This is the rear half of a toy robot's pear-shaped body, about 65 mm wide. Datum: x from the mid-plane, y back from the wheel axis, z up from the floor. It meets the front half at y = 0.

It holds:
- three upright AAA cells (10.5 × 44.5 mm at most) at x = 0 and ±11.4, y = 21.4, with plate contacts and 4.7 mm springs
- a 2 mm door, inner face at y = 26.8, with three tongues 3.4 × 1.6 mm at x = 0 and ±5.7 and an M2 screw at z = 59.6, opened often
- two motors whose backs lie at y = 12.7, on 2 mm foam
- on y = 0, 5.4 mm arm pegs at z = 56.6 and 5 mm axle housings at z = 20
- on each arm peg, a 1.4 mm flange from x = ±19.5 to ±20.9, and at x = ±23.5 a 5 × 1.5 mm O-ring, whose drag keeps the arm's pose
- the head's floor, z = 63.2 to 66.4, with a 20.2 × 14.2 mm opening; the head mustn't turn. Eight 0.9 mm wires pass there.

No body screw may show with the door shut. 100,000 a year.

The cells set the back of this shell. Their bay is 34.2 mm wide and 50.2 mm high, which leaves room for cell, contact plates and spring. Its floor is 1.3 mm thick, from y = 14.7 to 16, and the foam pads rest on its front.

The shell is injection moulded in ABS with 2 mm walls. Everything opens along y, except three slots through the sill for the door's tongues, which take one slide from below. A 2 mm lip behind the slots holds the tongues.

Four screw wells close the body. Two open under the door at z = 59.6 and two in the bay's floor, under the cells, so none shows. The door's screw gets a 3 mm hole for a heat-set brass insert, because a thread in plastic would wear.

Pegs and axle housings lie in half-round openings at the seam. Half an oblong collar, with a flange 3 mm wider all round, clasps the head's floor and keys it. A comb with four slots keeps the wires off the seam.

CAD program (build123d, mm):

```python
"""Body rear shell."""

import functools
import math
from build123d import *

WALL = 2.0  # head and body shells
THIN = 1.3  # inner housings, ribs and sockets
DRAFT, BOSS_DRAFT, SKIN_DRAFT = 1.0, 0.6, 2.0
COVE = 0.6  # radius of inside corners between thin walls
LIP_HEIGHT, LIP_PLAY = 1.5, 0.1  # stepped seam of both pairs of shells, at y = 0
CLEAR_D = 2.6
WELL_D = 4.8
WELL_FLOOR = 1.5
BODY_ROWS = [(4.2, 24.5, 3.0, 13, 3.5), (6, 27.4, 10.0, 19, 4.0), (9, 29.8, 16.3, 23, 4.8), (14, 31.7, 22.0, 25.2, 5.2),
             (22, 32.6, 25.1, 25.9, 5.2), (30, 32.5, 24.9, 26, 5.0), (38, 31.1, 22.7, 25.9, 4.8), (46, 27.8, 18.4, 25.6, 4.4),
             (53, 24.6, 14.6, 24.2, 4.0), (59, 23.4, 12.4, 21, 3.8), (64, 23.4, 12.0, 17, 3.8)]
BACK_FULLER = 1.25  # the back's exponent is so many times the front's
KEEL_Z, DECK_Z = 4.4, 63.2
NECK_SIZE, NECK_FLANGE, NECK_R, NECK_GRIP, NECK_FLANGE_T, NECK_PLAY = (20, 14), 3, 4, 3.2, 1.7, 0.2  # keyed hollow collar
COMB_X, COMB_Y, COMB_T, COMB_SLOT = (-6, -2, 2, 6), (1.8, 4.6), 1.5, 1  # a comb in the neck keeps four pairs of wires behind the seam
SHOULDER_Z, COLLAR_D, COLLAR_X, PEG_D = 56.6, 11, 26.6, 5.4
ARM_FLANGE_X = 20.9
ARM_FLANGE_T = 1.4
ARM_PLAY = 0.2
RING_X = 23.5
RING_GROOVE = (7.9, 2)
WHEEL_R = 20
CELL_PITCH = 11.4
PACK_HALF, PACK_R, PACK_Y = 18.7, 7, (14.7, 26.8)  # the box on the back that holds the bay
BAY_HALF, BAY_Z = 17.1, (6.0, 56.2)
DOOR_T = 2
DOOR_SCREW_Z = 59.6
TONGUE_W = 3.4
TONGUE_T = 1.6
TONGUE_PLAY = 0.15
KEEPER = (4, 0.4)
INSERT = (3, 4)  # the hole that the M2 heat-set insert asks for (d + 1.0), and its length
CONTACT_SLOT = 0.5
GUARD_W = 3
GUARD_T = 1
GUARD_GAP = 2.3
MARK_Z, MARK_SIZE, MARK_DEPTH = (22, 44), (4, 0.9), 0.25  # plus and minus in the bay's floor
TAB_OFFSET = 3.2
TAB_SLOT = (2.4, 1.1)
BODY_SCREWS = [(side * x, z, y) for x, z, y in ((11.7, DOOR_SCREW_Z, 1.7), (CELL_PITCH / 2, 13.4, -9.5)) for side in (-1, 1)]  # x, z, and y of the boss's tip
MOTOR_LENGTH = 27.3
MOTOR_PLAY = 0.1
MOTOR_Z = 34.6
FRAME_X = (MOTOR_LENGTH / 2 + MOTOR_PLAY / 2, 15.4)
COVER_SCREW_Y = 8.6
COVER_EAR_R = 3
COVER_NOSE_D = 5
SIDES = (-1, 1)
NECK_FLOOR_Z = DECK_Z + NECK_GRIP
NECK_WALL = 1.7
BAY_FLOOR_Y = PACK_Y[0] + THIN
CELL_Y = (BAY_FLOOR_Y + PACK_Y[1]) / 2
DOOR_Y = PACK_Y[1] + DOOR_T
CELLS = [(-1, CELL_PITCH), (1, 0), (-1, -CELL_PITCH)]  # which way each cell's plus end points, and its x
TAB_X = CELL_PITCH + TAB_OFFSET
TONGUE_X = [k * CELL_PITCH / 2 for k in (-1, 0, 1)]
TONGUE_Y = (PACK_Y[1] - TONGUE_PLAY - TONGUE_T, PACK_Y[1] - TONGUE_PLAY)
INSERT_Y = PACK_Y[1] - KEEPER[1]


def slope(degrees):
    return math.tan(math.radians(degrees))


def across(axis, at=0.0):
    """The plane square to an axis; on it x has (y, z), y has (x, z) and z has (x, y)."""
    return {"x": Plane.YZ.offset(at), "y": Plane.XZ.offset(-at), "z": Plane.XY.offset(at)}[axis]


def turned(axis, spot, *steps):
    """A round boss or hole along an axis, through steps of (place, diameter)."""
    def point(at, r):
        return across(axis, at).from_local_coords((spot[0] + r, spot[1]))
    corners = [point(steps[0][0], 0), *(point(at, d / 2) for at, d in steps), point(steps[-1][0], 0)]
    return Solid.revolve(Face(Wire.make_polygon(corners)), 360, Axis(corners[0], across(axis).z_dir))


def post(axis, spot, d, tip, root, draft=BOSS_DRAFT):
    """A drafted boss or core pin, d across at its tip."""
    return turned(axis, spot, (tip, d), (root, d + 2 * abs(root - tip) * slope(draft)))


def hull(circles, grow=0.0):
    """The outline round circles (u, v, radius), given anticlockwise."""
    circles, runs, edges = [(Vector(u, v), r + grow) for u, v, r in circles], [], []
    for (a, ra), (b, rb) in zip(circles, circles[1:] + circles[:1]):
        out = (b - a).normalized().rotate(Axis.Z, -math.degrees(math.acos((ra - rb) / (b - a).length)))
        runs.append((a + out * ra, b + out * rb))
    for (start, end), (onward, _) in zip(runs, runs[1:] + runs[:1]):
        edges += [Edge.make_line(start, end), Edge.make_tangent_arc(end, end - start, onward)]
    return Wire(edges)


def oblong(w, h, r, u=0.0, v=0.0):
    """The corner circles of a rounded rectangle."""
    return [(u + i * (w / 2 - r), v + j * (h / 2 - r), r) for i, j in ((1, -1), (1, 1), (-1, 1), (-1, -1))]


def block(axis, circles, start, end, draft=0.0, grow=0.0):
    """A rounded block whose outline shrinks by the draft from start to end."""
    shrink = abs(end - start) * slope(draft)
    return Solid.make_loft([across(axis, start) * hull(circles, grow), across(axis, end) * hull(circles, grow - shrink)], ruled=True)


def prism(axis, corners, start, end):
    """A polygon drawn out along an axis."""
    near, far = across(axis, start), across(axis, end)
    return Solid.extrude(near * Face(Wire.make_polygon(corners)), far.origin - near.origin)


def brick(xs, ys, zs):
    return Solid.make_box(*(abs(b - a) for a, b in (xs, ys, zs)), Plane((min(xs), min(ys), min(zs))))


def wedge(xs, zs, start, end, draft=DRAFT):
    """A square block along y that shrinks by the draft from start to end."""
    def rim(y, s):
        return Wire.make_polygon([(x, y, z) for x, z in ((min(xs) + s, min(zs) + s), (max(xs) - s, min(zs) + s), (max(xs) - s, max(zs) - s), (min(xs) + s, max(zs) - s))])
    return Solid.make_loft([rim(start, 0), rim(end, abs(end - start) * slope(draft))], ruled=True)


def common(shape, *others):
    for other in others:
        shape = shape.intersect(other)
        shape = Compound(shape.solids()) if len(shape.solids()) > 1 else shape.solids()[0]
    return shape


def full_circle(angle, power):
    """A point of a unit outline that is a circle at power 2 and nears a square as the power grows."""
    c, s = math.cos(angle), math.sin(angle)
    size = (abs(c) ** power + abs(s) ** power) ** (1 / power)
    return c / size, s / size


def blend(rows, at):
    """The row at any place, on smooth curves through the given rows that never overshoot them."""
    rates = [[(v - u) / (b[0] - a[0]) for u, v in zip(a, b)] for a, b in zip(rows, rows[1:])]
    slopes = [rates[0], *([2 * p * q / (p + q) if p * q > 0 else 0 for p, q in zip(a, b)] for a, b in zip(rates, rates[1:])), rates[-1]]
    k = sum((at - row[0]) * (rows[1][0] - rows[0][0]) > 0 for row in rows[1:-1])
    h = rows[k + 1][0] - rows[k][0]
    t = (at - rows[k][0]) / h
    return [(1 + 2 * t) * (1 - t) ** 2 * a + t * (1 - t) ** 2 * h * p + t * t * (3 - 2 * t) * b + t * t * (t - 1) * h * q
            for a, b, p, q in zip(rows[k], rows[k + 1], slopes[k], slopes[k + 1])]


def body_row(z, inset):
    """Half width, both depths and the exponent of the body at a height, on a surface inset from the skin."""
    turns = [math.radians(a) for a in range(-90, 91, 3)]
    near = [(blend(BODY_ROWS, min(max(z + inset * math.sin(t), BODY_ROWS[0][0]), BODY_ROWS[-1][0])), inset * math.cos(t)) for t in turns]
    return [*((min if inset > 0 else max)(row[i] - off for row, off in near) for i in (1, 2, 3)), blend(BODY_ROWS, max(z, BODY_ROWS[0][0]))[4]]


def body_section(z, side, inset, past):
    half, front, back, power = body_row(z, inset)
    depth, power, lean = *((front, power) if side < 0 else (back, power * BACK_FULLER)), slope(SKIN_DRAFT)
    points = [Vector(u * (half - lean * depth * v), side * depth * v, z) for u, v in (full_circle(math.pi * k / 16, power) for k in range(17))]
    points[-1] = Vector(-half, 0, z)
    ways = [Vector(-lean, way * side, 0) * (depth * math.pi / 16) for way in (1, -1)]
    corners = [points[-1], *([Vector(-half, -side * past, z), Vector(half, -side * past, z)] if past else []), points[0]]
    return Wire([Edge.make_spline(points, ways, parameters=list(range(17)), scale=False), *(Edge.make_line(a, b) for a, b in zip(corners, corners[1:]))])


def decks(side, inset=0.0):
    """What lies between the body's keel and its deck, both drafted from the seam."""
    fall = 40 * slope(BOSS_DRAFT)
    low, high = KEEL_Z + inset, DECK_Z - inset
    return prism("x", [(-side * 8, low - fall / 5), (side * 40, low + fall), (side * 40, high - fall), (-side * 8, high + fall / 5)], -50, 50)


@functools.cache
def pear(side, inset=0.0, past=0.0):
    """The skin of the body's front (-1) or rear (1) half, before keel and deck are cut."""
    low, high = BODY_ROWS[0][0] + inset, BODY_ROWS[-1][0]
    return Solid.make_loft([body_section(low + (high - low) * (k / 19) ** 1.5, side, inset, past) for k in range(20)])


@functools.cache
def body_half(side, inset=0.0, past=0.0):
    return common(pear(side, inset, past), decks(side, inset))


def seam_plug(half_skin, start, end):
    """The seam face of a half skin, drawn out along y: it gives the lip and its rebate."""
    seam = max((f for f in half_skin.faces() if abs(f.center().Y) < 1e-3), key=lambda f: f.area)
    return Solid.extrude(seam.translate((0, start, 0)), (0, end - start, 0))


def half_space(side):
    return brick((-60, 60), (0, side * 60), (-10, 150))


def well(spot, floor, mouth):
    """The hole in which a screw's head sinks, from behind."""
    return post("y", spot, WELL_D, floor + WELL_FLOOR, mouth)


def well_tube(spot, floor, root):
    return post("y", spot, WELL_D + 2.4, floor, root)


def neck(side):
    """Half of the collar on the deck, with the flange that the head closes round; two crush ribs take up its play."""
    rise, rib_d, rib_length = 40 * slope(BOSS_DRAFT), 0.6, 4
    low, high = NECK_FLOOR_Z + NECK_PLAY, NECK_FLOOR_Z + NECK_PLAY + NECK_FLANGE_T
    flange = common(block("z", oblong(*NECK_SIZE, NECK_R), low - 1, high + 1, grow=NECK_FLANGE),
                    prism("x", [(0, low), (side * 40, low + rise), (side * 40, high - rise), (0, high)], -30, 30))
    ribs = [post("y", (way * (NECK_SIZE[0] + NECK_FLANGE) / 2, NECK_FLOOR_Z + rib_d / 2 + rib_length * slope(BOSS_DRAFT)), rib_d, side * rib_length, 0) for way in SIDES]
    return [common(block("z", oblong(*NECK_SIZE, NECK_R), DECK_Z - 1, low + 0.6), half_space(side)), flange, *ribs]


def collars(side):
    hoops = [turned("x", (0, SHOULDER_Z), (way * 22, COLLAR_D), (way * COLLAR_X, COLLAR_D)) for way in SIDES]
    return [common(hoop.fillet(2.2, hoop.edges().filter_by(GeomType.CIRCLE).sort_by(lambda e: abs(e.center().X))[-1:]), half_space(side)) for hoop in hoops]


def seam_holes(half, reach=40):
    """The openings that both body shells share: neck, shoulders and axles. In either half they open toward the seam."""
    holes = [block("z", oblong(*NECK_SIZE, NECK_R), DECK_Z - WALL - 0.5, 40 + reach, grow=-NECK_WALL)]
    for z, d, start, end in ((SHOULDER_Z, PEG_D + ARM_PLAY, 20, reach), (SHOULDER_Z, RING_GROOVE[0], RING_X - RING_GROOVE[1] / 2, RING_X + RING_GROOVE[1] / 2),
                             (WHEEL_R, COVER_NOSE_D + 0.1, 28, reach)):
        holes += [block("x", [(0, z, d / 2), (-half * 4, z, d / 2)], side * start, side * end) for side in SIDES]
    return holes


def flange_seats(half):
    """A flat face and a rib inside each shoulder, between which the arm's flange turns."""
    inner = ARM_FLANGE_X - ARM_FLANGE_T - ARM_PLAY
    seats = (((ARM_FLANGE_X + ARM_PLAY, COLLAR_X), SHOULDER_Z - RING_GROOVE[0] / 2 - 1), ((inner - 1.6, inner), SHOULDER_Z))
    return [wedge([side * x for x in xs], (low, DECK_Z), 0, half * 20, -BOSS_DRAFT) for xs, low in seats for side in SIDES]


def body_lip(play, start, end):
    """What lies within the middle of the body's wall at the seam: it gives the lip and its rebate, which stop short of the shoulders."""
    shoulders = [brick((side * (ARM_FLANGE_X - 4.4 - play), side * 30), (-2, 3), (SHOULDER_Z - COLLAR_D / 2 - 1 - play, DECK_Z + 1)) for side in SIDES]
    return seam_plug(body_half(-1, (WALL + play + LIP_HEIGHT * slope(SKIN_DRAFT)) / 2), start, end) - shoulders


def pack_outline(inset=0.0, low=KEEL_Z - 0.2):
    half, high = PACK_HALF - inset, DECK_Z + 0.2 - 2 * inset
    return [(half - 2, low + 2, 2), (half - PACK_R, high - PACK_R, PACK_R), (PACK_R - half, high - PACK_R, PACK_R), (2 - half, low + 2, 2)]


def bay(grow=0.0, floor=BAY_FLOOR_Y, mouth=DOOR_Y + 1):
    return block("y", oblong(2 * BAY_HALF, BAY_Z[1] - BAY_Z[0], 0.4, 0, sum(BAY_Z) / 2), floor, mouth, -BOSS_DRAFT, grow)


def tongue_slots(bottom=2):
    """Slots through the sill; the lip behind them is as wide as the door is thick."""
    half = TONGUE_W / 2 + 0.2
    return [brick((x - half, x + half), (TONGUE_Y[0] - 0.3, PACK_Y[1]), (bottom, BAY_Z[0] + 0.2)) for x in TONGUE_X]


def wire_comb():
    z, half = (DECK_Z - WALL, DECK_Z - WALL + COMB_T), NECK_SIZE[0] / 2 - NECK_WALL / 2
    slots = [wedge((x - COMB_SLOT / 2, x + COMB_SLOT / 2), (z[0] - 1, z[1] + 1), COMB_Y[1], 0, -DRAFT) for x in COMB_X]
    return wedge((-half, half), z, NECK_SIZE[1] / 2 - NECK_WALL + 0.4, COMB_Y[0], BOSS_DRAFT) - slots


def polarity_marks():
    with BuildPart() as marks:
        with BuildSketch(across("y", BAY_FLOOR_Y)):
            for way, x in CELLS:
                with Locations(*((x, z) for z in MARK_Z)):
                    Rectangle(*MARK_SIZE)
                with Locations((x, MARK_Z[way > 0])):
                    Rectangle(*MARK_SIZE, rotation=90)
        extrude(amount=MARK_DEPTH)
    return marks.part


(low, high), front, floor = BAY_Z, PACK_Y[0], BAY_FLOOR_Y
with BuildPart() as room:  # all that is inside
    add(body_half(1, WALL, 3))
    add(flange_seats(1), mode=Mode.SUBTRACT)
    add(wedge((-TAB_X - 1.6, TAB_X + 1.6), (low - 0.2, 10), -1, floor, BOSS_DRAFT))
    add(wedge((-PACK_HALF + 0.3, PACK_HALF - 0.3), (0, 70), PACK_Y[1] + 2, front, BOSS_DRAFT), mode=Mode.SUBTRACT)
    fillet(room.edges().filter_by(lambda e: e.length > 20 and abs(e.center().Y - front) < 0.01 and abs(e.center().X) > BAY_HALF), 2 * COVE)
    add([well_tube((x, z), y, floor - 0.2) for x, z, y in BODY_SCREWS], mode=Mode.SUBTRACT)
    add([wedge((side * (FRAME_X[1] - THIN), side * FRAME_X[1]), (MOTOR_Z - 3, MOTOR_Z + 3), floor, COVER_SCREW_Y + COVER_EAR_R + 0.05) for side in SIDES], mode=Mode.SUBTRACT)  # they back the gear frame
with BuildPart() as hollow:
    add(bay())
    add([wedge((side * CELL_PITCH / 2 - 0.65, side * CELL_PITCH / 2 + 0.65), (17.5, 48), front, floor + 3.5) for side in SIDES], mode=Mode.SUBTRACT)
    fillet(hollow.edges().filter_by(lambda e: e.length > 20 and abs(e.center().Y - floor) < 0.01 and abs(e.center().X) > 1), COVE)
    for wall_z, way in ((low, 1), (high, -1)):  # a square seat for the contacts, posts that hold them, and the rib that parts them
        add(common(bay(), brick((-PACK_HALF, PACK_HALF), (floor, DOOR_Y), (wall_z - way, wall_z + way * TAB_SLOT[1]))))
        keeps = [(side * a, side * b) for a, b in ((CELL_PITCH / 2 - 1.7, CELL_PITCH / 2 + 1.7), (TAB_X + TAB_SLOT[0] / 2 + 0.05, BAY_HALF + 1)) for side in SIDES]
        add([brick(xs, (front, floor + 1.9), (wall_z + way * CONTACT_SLOT, wall_z + way * (CONTACT_SLOT + THIN))) for xs in keeps], mode=Mode.SUBTRACT)
        add(brick((-way * CELL_PITCH / 2 - 0.45, -way * CELL_PITCH / 2 + 0.45), (front, floor + 1.9), (wall_z - way, wall_z + way * 1.5)), mode=Mode.SUBTRACT)
    add([brick((x - GUARD_W / 2, x + GUARD_W / 2), (front, CELL_Y - GUARD_GAP), [BAY_Z[way > 0] - way * rise for rise in (CONTACT_SLOT, CONTACT_SLOT + GUARD_T)])
         for way, x in CELLS], mode=Mode.SUBTRACT)
    add(polarity_marks())
with BuildPart() as shell:
    add([pear(1), block("y", pack_outline(), 0, DOOR_Y, BOSS_DRAFT)])
    add(brick((-30, 30), (PACK_Y[1], 30), (low, 70)), mode=Mode.SUBTRACT)  # the door's place, above the sill
    add(decks(1), mode=Mode.INTERSECT)
    fillet(shell.edges().filter_by(GeomType.BSPLINE).filter_by(lambda e: PACK_HALF - PACK_R - 1 < abs(e.center().X) < PACK_HALF and 10 < e.center().Y < PACK_Y[1] - 0.3
                                                               and KEEL_Z + 0.3 < e.center().Z < DECK_Z - 0.4), COVE)  # where the box leaves the skin
    add([*collars(1), *neck(1)])
    add(body_lip(-LIP_PLAY, -1, LIP_HEIGHT + 0.2), mode=Mode.SUBTRACT)
    add(room.part, mode=Mode.SUBTRACT)
    add([well_tube((x, z), y, floor - 0.2) for x, z, y in BODY_SCREWS if y < 0])
    add([hollow.part, *seam_holes(1), *tongue_slots()], mode=Mode.SUBTRACT)
    add(wire_comb())
    add([well((x, z), y, PACK_Y[1] + 1 if y > 0 else floor + 1) for x, z, y in BODY_SCREWS], mode=Mode.SUBTRACT)
    add([post("y", (x, z), CLEAR_D, y - 1, y + 3, 0) for x, z, y in BODY_SCREWS], mode=Mode.SUBTRACT)
    add([brick((side * TAB_X - TAB_SLOT[0] / 2, side * TAB_X + TAB_SLOT[0] / 2), (front - 1, floor + 0.01), (z, z + way * TAB_SLOT[1]))
         for z, way in ((low, 1), (high, -1)) for side in SIDES], mode=Mode.SUBTRACT)
    seat = INSERT_Y - INSERT[1]  # hole for the heat-set insert, under the washer's recess
    add(turned("y", (0, DOOR_SCREW_Z), (PACK_Y[1], KEEPER[0] + 0.4), (INSERT_Y, KEEPER[0] + 0.4), (INSERT_Y, INSERT[0]), (seat, INSERT[0] - 0.08), (seat, 2.4), (seat - 1, 2.3)), mode=Mode.SUBTRACT)
    add([post("y", (0, DOOR_SCREW_Z), 4, seat - 1 - THIN, 1), *(post("y", (side * 5.8, DOOR_SCREW_Z), 3.6, PACK_Y[1] - WALL, 1) for side in SIDES)], mode=Mode.SUBTRACT)

result = shell.part
```
